Under the deck of a suction plate, six of these keep the board and the deck apart while air is drawn from between them. We need 900 a year, preferably all alike.

Heights are measured down from the deck's underside, widths from the plate's centreline. The side walls' inner faces are at ±335 mm. Along each wall runs a bar whose top is 41.9 mm down, with screw tips standing 3 mm out of it; the clamp and seal below it reach in to ±317.5 mm. The board's face comes to rest 65.5 mm down, on a clip-on rubber edging that adds 3 mm under the rib and grips 11 mm up its sides. An air duct, 70 mm wide and 25 mm deep, crosses one rib at 230 mm off centre, against the deck. Ribs stand 180 mm apart, and suction reaches 200 mbar. Air must pass freely from bay to bay. The deck is 2.5 mm steel with a 2.5 mm inside bend at the walls.

The load is mostly straight compression: 0.02 MPa x 180 x 635 mm = 2.3 kN per rib. A flat laser-cut blank of 2.5 mm S235 carries it, and welds well to a deck of the same thickness.

The rib spans wall to wall at the top. At 670 mm, exactly the distance between the walls, it wouldn't go into a box folded slightly narrow. It is therefore 668 mm long, which leaves 1 mm at each end. It steps up 37.5 mm below the deck, 4.4 mm clear of the bars and 1.4 mm clear of the screw tips. Its foot is 610 mm long, which leaves 12.5 mm to the seal at each end, and stops 62.5 mm down to leave room for the rubber.

Five 34 mm windows let air through; their lower edges stay 6 mm above the edging. A notch 72 mm wide and 26 mm deep clears the duct by 1 mm. I repeat it on the other side, so the rib has no hand and the spare notches pass air. At the weakest level about 905 mm² remain, which gives 2.5 MPa. The top corners are cut off by 5 mm to clear the box's bends.

The model, in FreeCAD:

```python
"""Rib, drawn flat: x = 0 is the plate's centreline, y runs up, and the deck's underside is at y = 71.5."""

import FreeCAD as App
import Part
from FreeCAD import Vector

PLATE_W = 675
DECK_Z = 74
SHEET_T = 2.5
SHEET_R = 2.5
INNER_W = PLATE_W - 2 * SHEET_T
SUCTION_Z = 6  # the board's face
RIB_FOOT = 610
RIB_STEP = 34
RIB_Z = SUCTION_Z + 3
RIB_PLAY = 1  # at each end, for a box folded slightly narrow
RIB_WINDOW, RIB_WINDOW_Z, RIB_PITCH, RIB_WINDOWS = 34, 43, 68, 5
VALVE_AT = (-180, 230)
DUCT_W = 70
DUCT_H = 25
DUCT_PLAY = 1


def row(count, pitch):
    return [(k - (count - 1) / 2) * pitch for k in range(count)]


def oblong(w, h, r, at):
    """A cutter with rounded corners, centred on at and longer than the sheet is thick."""
    box = Part.makeBox(w, h, 3 * SHEET_T, Vector(at[0] - w / 2, at[1] - h / 2, -SHEET_T))
    upright = [e for e in box.Edges if e.BoundBox.ZLength > SHEET_T]
    return box.makeFillet(r, upright)


end, top, nose = INNER_W / 2 - RIB_PLAY, DECK_Z - SHEET_T, 2 * SHEET_R
half = [(RIB_FOOT / 2, RIB_Z), (RIB_FOOT / 2, RIB_STEP), (end, RIB_STEP), (end, top - nose), (end - nose, top)]
points = [Vector(u, v, 0) for u, v in half + [(-u, v) for u, v in half[::-1]]]
plate = Part.Face(Part.makePolygon(points + points[:1])).extrude(Vector(0, 0, SHEET_T))

# the inner corners of the steps
steps = [Vector(side * RIB_FOOT / 2, RIB_STEP, SHEET_T / 2) for side in (-1, 1)]
corners = [e for e in plate.Edges if any(e.CenterOfMass.distanceToPoint(p) < 0.01 for p in steps)]
plate = plate.makeFillet(3, corners)

cutters = [
    Part.makeCylinder(RIB_WINDOW / 2, 3 * SHEET_T, Vector(u, RIB_WINDOW_Z, -SHEET_T))
    for u in row(RIB_WINDOWS, RIB_PITCH)
]
for side in (-1, 1):  # the duct passes through one of these notches, and air through the others
    cutters.append(oblong(DUCT_W + 2 * DUCT_PLAY, 2 * (DUCT_H + DUCT_PLAY), 4, (side * VALVE_AT[1], top)))

result = plate.cut(cutters).removeSplitter()
Part.show(result)
```
